- The post that carries a crawler's turning jet head above its deck.
- Datum: pan axis at the deck; x rearward.
- Neck: two bearings of 20 × 32 × 7 mm, lower faces at 51 and 105 mm; a seal of 18 × 28 × 7 mm from 113 mm; an 18 mm shaft leaves at the top.
- Inside at the foot: a gear 50 mm across on the axis, its pinion reaching x = −41, and cable sockets reaching x = +44.
- The head turns above 167 mm.
- Fitters must reach the cable plugs from both sides.
- Deck: up to 110 × 85 mm is free. Screws are M5 from below; two 7 mm sleeves locate.
- Loads: 50 N jet recoil at 272 mm, any direction; 190 N when someone pulls at 320 mm.
- Spray gets in and must get out.
- 60 a year, without hard tooling.

Gear, pinion and sockets set the length of the foot: 103 mm, by 78 mm wide. The walls lean inward by 2.5 to 6.5° to a sloping roof 127 mm up on the axis. A bearing tube hangs inside, leaving gaps 10 mm wide and 120 mm deep, too slender to mill well; so this is an A356 investment casting from printed patterns, with 2.5 mm walls.

All machining is from below in one set-up. The bore steps down from 32 to 28 to 21 mm, so seal, bearings and neck enter from the foot and a circlip holds them. That keeps both bearing seats in line.

Tapering corner posts hold four M5 threads, 15 mm deep. The 190 N pull, taken sideways over their 66 mm spacing, loads each on the pulled side with 190 × 320 / 66 / 2 = 460 N. Windows in both sides give access to the plugs, and a 6 × 2 mm slot at the rear lets water out. With that slot uphill, some water stays until the crawler turns.

The part in FreeCAD (millimetres):

```python
"""Pedestal."""

import math
import FreeCAD as App
import Part
from FreeCAD import Vector

PITCH = {2.5: 0.45, 3: 0.5, 4: 0.7, 5: 0.8, 6: 1}  # ISO coarse threads
BORE_CLIPS = {28: (29.4, 1.2), 32: (33.7, 1.2)}  # DIN 472: groove, thickness
LEAD = 0.5  # lead-in chamfer
PED_THREAD = 15
PED_FRONT, PED_REAR, PED_Y, PED_H = -47, 56, 39, 127
PED_LEAN_FRONT, PED_LEAN_REAR, PED_LEAN_SIDE, PED_TOP_SLOPE = 2.5, 6.5, 3.5, 11
PED_R, PED_WALL, PED_ROOF = 5, 2.5, 4
PED_SCREWS = [(x, y) for x in (PED_FRONT + 6, PED_REAR - 6.3) for y in (6 - PED_Y, PED_Y - 6)]
PED_SLEEVES, SLEEVE_D, SLEEVE_L = [PED_SCREWS[0], PED_SCREWS[3]], 7, 6
PED_POST = 9  # corner posts
TUBE_D, TUBE_Z = 38, 47  # bearing tube
PAN_BEARINGS = [51, 105]  # lower face of each
NECK_SEAL = (18, 28, 7)
NECK_GAP_D = 21
PANEL_OUTLINE = [(-38, 31), (42.5, 52), (37, 124), (-34.5, 109)]  # on the pedestal's side
PANEL_R = 10
PANEL_LAP = 5.5


def tan(degrees):
    return math.tan(math.radians(degrees))


def drilled(points, d, depth):
    """Holes up from the underside at each point."""
    return [Part.makeCylinder(d / 2, depth, Vector(x, y, 0)) for x, y in points]


def core_depth(d, depth):
    """How deep the tap drill goes under a thread of that depth."""
    return round(depth + 1.5 * PITCH[d] + 0.15, 1)


def tapped(points, d, depth):
    """Blind threads up from the underside at each point."""
    return drilled(points, d, depth) + drilled(points, d - PITCH[d], core_depth(d, depth))


def bore(start, *steps):
    """(diameter, z) along a turned face. A step is its diameter and where it ends, then the chamfer at its start."""
    points = []
    for d, end, first in ((*step, 0)[:3] for step in steps):
        points += [(d + 2 * first, start), (d, start + first)] if first else [(d, start)]
        points.append((d, end))
        start = end
    return points


def half_section(outside):
    points = outside + [(0, outside[-1][1]), (0, outside[0][1]), outside[0]]
    return Part.Face(Part.makePolygon([Vector(d / 2, 0, z) for d, z in points]))


def rounded(points, radius, z=0):
    """A polygon with all corners rounded, or each by its third number."""
    corners = [Vector(p[0], p[1], z) for p in points]
    arcs = []
    for i, p in enumerate(points):
        r = p[2] if len(p) > 2 else radius
        corner = corners[i]
        back = (corners[i - 1] - corner).normalize()
        ahead = (corners[(i + 1) % len(corners)] - corner).normalize()
        half = back.getAngle(ahead) / 2
        middle = (back + ahead).normalize()
        reach = r / math.tan(half)
        arcs.append((corner + back * reach, corner + middle * (r / math.sin(half) - r), corner + ahead * reach))
    edges = []
    for arc, following in zip(arcs, arcs[1:] + arcs[:1]):
        edges.append(Part.Arc(*arc).toShape())
        edges.append(Part.LineSegment(arc[2], following[0]).toShape())
    return Part.Wire(edges)


def across_x(points):
    """Corners that run toward +x on the +y side, and their mirror image: a closed outline."""
    return [(p[0], -p[1], *p[2:]) for p in points] + points[::-1]


def pedestal_walls(z, inset=0):
    """Front, rear and side of the tapered pedestal at a height."""
    return PED_FRONT + z * tan(PED_LEAN_FRONT) + inset, PED_REAR - z * tan(PED_LEAN_REAR) - inset, PED_Y - z * tan(PED_LEAN_SIDE) - inset


def pedestal_top(depth=0):
    """The space above the sloping top."""
    place = App.Placement(Vector(0, 0, PED_H - depth), App.Rotation(Vector(0, 1, 0), -PED_TOP_SLOPE))
    return Part.makeBox(300, 300, 100, Vector(-150, -150, 0)).transformed(place.toMatrix())


def highest_face(shape):
    return max(shape.Faces, key=lambda f: f.CenterOfMass.z)


def pedestal_body():
    sections = []
    for z in (0, PED_H + 15):
        front, rear, side = pedestal_walls(z)
        corners = [(front, -side), (rear, -side), (rear, side), (front, side), (front, -side)]
        sections.append(Part.makePolygon([Vector(x, y, z) for x, y in corners]))
    body = Part.makeLoft(sections, True, True)
    body = body.makeFillet(PED_R, [e for e in body.Edges if e.BoundBox.ZLength > 1])
    body = body.cut(pedestal_top())
    return body.makeFillet(1.5, highest_face(body).Edges)


def room_section(z):
    """Inside the walls, with a tapering post in each corner."""
    (front, rear, side), post = pedestal_walls(z, PED_WALL), PED_POST - z * tan(PED_LEAN_FRONT)
    corners = [(front, side - post), (front + post, side - post, 0.4 * post), (front + post, side), (rear - post, side), (rear - post, side - post, 0.4 * post), (rear, side - post)]
    return rounded(across_x(corners), 1, z)


def pedestal_room(below=0):
    room = Part.makeLoft([room_section(-below), room_section(PED_H + 15)], True, True)
    room = room.cut(pedestal_top(PED_ROOF))
    room = room.cut(Part.makeCylinder(TUBE_D / 2, PED_H, Vector(0, 0, TUBE_Z)))
    return room.makeFillet(0.8, highest_face(room).Edges)


PANEL_PLACE = App.Placement(Vector(0, -PED_Y, 0), App.Rotation(Vector(1, 0, 0), 90 - PED_LEAN_SIDE))  # on the left face: x rearward, y up, z outward
WINDOW_DEPTH = 4


def panel_outline(inset=0):
    outline = Part.Face(rounded(PANEL_OUTLINE, PANEL_R))
    return outline.makeOffset2D(-inset) if inset else outline


def pedestal_window(reach=1):
    """What the left window takes out of the wall."""
    outline = panel_outline(PANEL_LAP).transformed(PANEL_PLACE.toMatrix())
    return outline.translated(Vector(0, WINDOW_DEPTH, 0)).extrude(Vector(0, -WINDOW_DEPTH - reach, 0))


NECK_SEAL_Z = PAN_BEARINGS[1] + 8
PED_BORE = bore(TUBE_Z, (32, PAN_BEARINGS[0] - 1.3, LEAD), (BORE_CLIPS[32][0], PAN_BEARINGS[0]), (32, PAN_BEARINGS[1] + 7),
                (NECK_SEAL[1], NECK_SEAL_Z + NECK_SEAL[2]), (NECK_GAP_D, PED_H + 10))
PED_DRAIN = (6, 2)

pedestal = pedestal_body().cut(pedestal_room(below=1))
window = pedestal_window()
pedestal = pedestal.cut(window).cut(window.mirror(Vector(0, 0, 0), Vector(0, 1, 0)))
pedestal = pedestal.cut(half_section(PED_BORE).revolve(Vector(0, 0, 0), Vector(0, 0, 1), 360))
for hole in tapped(PED_SCREWS, 5, PED_THREAD) + drilled(PED_SLEEVES, SLEEVE_D, SLEEVE_L / 2 + 0.5):
    pedestal = pedestal.cut(hole)
drain = Part.makeBox(4 * PED_WALL, *PED_DRAIN, Vector(PED_REAR - 2 * PED_WALL, -PED_DRAIN[0] / 2, 0))
pedestal = pedestal.cut(drain)

result = pedestal
Part.show(result)
```
